Design the lid over a belt drive on the side of a robot's forearm. It meets coolant mist and the odd knock against a machine.

Measure along the forearm from the wrist pivot, positive towards the tool, and across it. The flat cheek has corners at (-237, 0), (-177, ±55), (-95, ±58), (35, ±58) and (57, ±22) mm, rounded by 18, 30, 100, 28 and 30. M4 threads are at (-221, 0), (-174, ±49), (-106, ±49), (-36, ±50) and (41, ±36). A gasket, 0.8 mm thick when squeezed, lies on the cheek.

The pulleys are 26 mm across, at (0, 0) and (-159, 22.5), and stand up to 13 mm out from the cheek. The second moves 2.5 mm each way for tensioning. Rubber plugs for 8 mm holes go in at (0, 0) and (-159, ±27). Stay within 25 mm of the cheek. 400 a year.

Knocks against machines rule out thin plastic, so the lid is cast in A356. A sand casting suits 400 a year and gives a stiff shell in one piece.

The outline follows the cheek, so no ledge stands out to catch on things. The lid is 18 mm high with a 3.5 mm roof. With the gasket, that leaves 15.3 mm inside, 2.3 mm clear of the pulleys. The side walls are just under 5 mm thick and press on the gasket. They slope by 4° so that the pattern draws, and the outer edge is rounded.

Each of the nine screws passes through a post, 16 mm across at the roof and 14 at its foot, that reaches down to the gasket, so tightening does not bend the roof. The heads sit in 10 mm deep counterbores, 6 mm below the top of the roof. The screws at (-174, ±49) set that depth: they stand only 4.7 mm from the lid's edge, and in 6 mm deep counterbores their heads would stand about 2 mm proud of the rounded edge, where they can snag. At 10 mm they lie about 0.4 mm inside the lid's side. These two counterbores are milled open to the side, 9 mm wide, as the wall left there would be under 0.2 mm thick. All nine screws are M4 x 16 and reach 7.2 mm past the gasket into the threads.

Only the joint face is milled flat. Then the holes are drilled and the two openings milled, and the lid is tumbled and painted.

The part in FreeCAD (millimetres):

```python
"""Right cover. The wrist pivot is at x = 655; the joint face lies on z = 0, with the roof above it."""

import math
import FreeCAD as App
import Part
from FreeCAD import Vector

FOREARM = 655
STOCK = 3  # on cast faces that are machined
CLEAR = 4.5
SINK = 8


def box(x0, x1, y0, y1, r):
    return [(x0, y0, r), (x1, y0, r), (x1, y1, r), (x0, y1, r)]


def both(half):
    """Corners or spots above the x axis, with their mirror images below it."""
    return [(x, -y, *rest) for x, y, *rest in half] + [c for c in half[::-1] if c[1]]


BELT_PITCH = 3
BELT_TEETH = 131
PULLEY_TEETH = 24
BELT_SPAN = (BELT_TEETH - PULLEY_TEETH) * BELT_PITCH / 2
RIGHT_CHEEK = both([(418, 0, 18), (478, 55, 30), (560, 58, 100), (690, 58, 28), (712, 22, 30)])
WRIST_MOTOR_Z = 22.5
WRIST_MOTOR_X = FOREARM - math.sqrt(BELT_SPAN**2 - WRIST_MOTOR_Z**2)
SIDE_COVER_H, SIDE_COVER_WALL, SIDE_COVER_DRAFT = 18, 3.5, 4
RIGHT_COVER_SCREWS = both([(434, 0), (481, 49), (549, 49), (619, 50), (696, 36)])
PEEP_HOLES = both([(WRIST_MOTOR_X, 27), (FOREARM, 0)])


def outline(corners, z, inset=0):
    """A wire at height z through convex corners (x, y, radius) that run anticlockwise, moved in by inset."""
    points, arcs = [Vector(x, y, z) for x, y, _ in corners], []
    for k, p in enumerate(points):
        a = (p - points[k - 1]).normalize()
        b = (points[(k + 1) % len(points)] - p).normalize()
        in_a, in_b = Vector(-a.y, a.x, 0), Vector(-b.y, b.x, 0)
        r = corners[k][2] - inset
        centre = p + (in_a + in_b) * ((inset + r) / (1 + a.dot(b)))
        arcs.append([centre - n * r for n in (in_a, (in_a + in_b).normalize(), in_b)])
    edges = []
    for k, arc in enumerate(arcs):
        edges.append(Part.LineSegment(arcs[k - 1][2], arc[0]).toShape())
        edges.append(Part.Arc(*arc).toShape())
    return Part.Wire(edges)


def slab(corners, inset, low, high, edge):
    """A drafted block from low to high, with its top edges rounded."""
    taper = (high - low) * math.tan(math.radians(SIDE_COVER_DRAFT))
    block = Part.makeLoft([outline(corners, low, inset), outline(corners, high, inset + taper)], True, True)
    return block.makeFillet(edge, [e for e in block.Edges if e.CenterOfMass.z > high - 0.01])


def side_cover_room(cheek, screws, edge):
    hollow = slab(cheek, 4.5, -STOCK, SIDE_COVER_H - SIDE_COVER_WALL, edge - 4)
    depth = SIDE_COVER_H + STOCK + 1
    foot = 8 - depth * math.tan(math.radians(3))
    for x, y in screws:
        hollow = hollow.cut(Part.makeCone(8, foot, depth, Vector(x, y, SIDE_COVER_H), Vector(0, 0, -1)))
    return hollow


def side_cover_pattern(cheek, edge):
    return slab(cheek, -STOCK * math.tan(math.radians(SIDE_COVER_DRAFT)), -STOCK, SIDE_COVER_H, edge)


COVER_JOINT = Part.makeBox(310, 128, STOCK + 1, Vector(410, -64, -STOCK - 1))
COVER_SINK = 10  # so deep that the heads nearest the edge stay inside its rounding
EDGE_SPOTS = both([(481, 49)])  # here a pocket, open to the side, takes the counterbore's place, as only a thin wall would stand
EDGE_POCKETS = [Part.Face(outline(box(476.5, 485.5, y0, y1, 4), SIDE_COVER_H - COVER_SINK)).extrude(Vector(0, 0, COVER_SINK + 1))
                for y0, y1 in ((-70, -44.5), (44.5, 70))]

cover = side_cover_pattern(RIGHT_CHEEK, 7)
cover = cover.cut(side_cover_room(RIGHT_CHEEK, RIGHT_COVER_SCREWS, 7))
cover = cover.cut(COVER_JOINT)
for pocket in EDGE_POCKETS:
    cover = cover.cut(pocket)
for x, y in RIGHT_COVER_SCREWS:
    cover = cover.cut(Part.makeCylinder(CLEAR / 2, SIDE_COVER_H + 2, Vector(x, y, -1)))
    if (x, y) not in EDGE_SPOTS:
        cover = cover.cut(Part.makeCylinder(SINK / 2, COVER_SINK + 1, Vector(x, y, SIDE_COVER_H - COVER_SINK)))
for x, y in PEEP_HOLES:
    cover = cover.cut(Part.makeCylinder(4, SIDE_COVER_WALL + 2, Vector(x, y, SIDE_COVER_H - SIDE_COVER_WALL - 1)))

result = cover.removeSplitter()
Part.show(result)
```
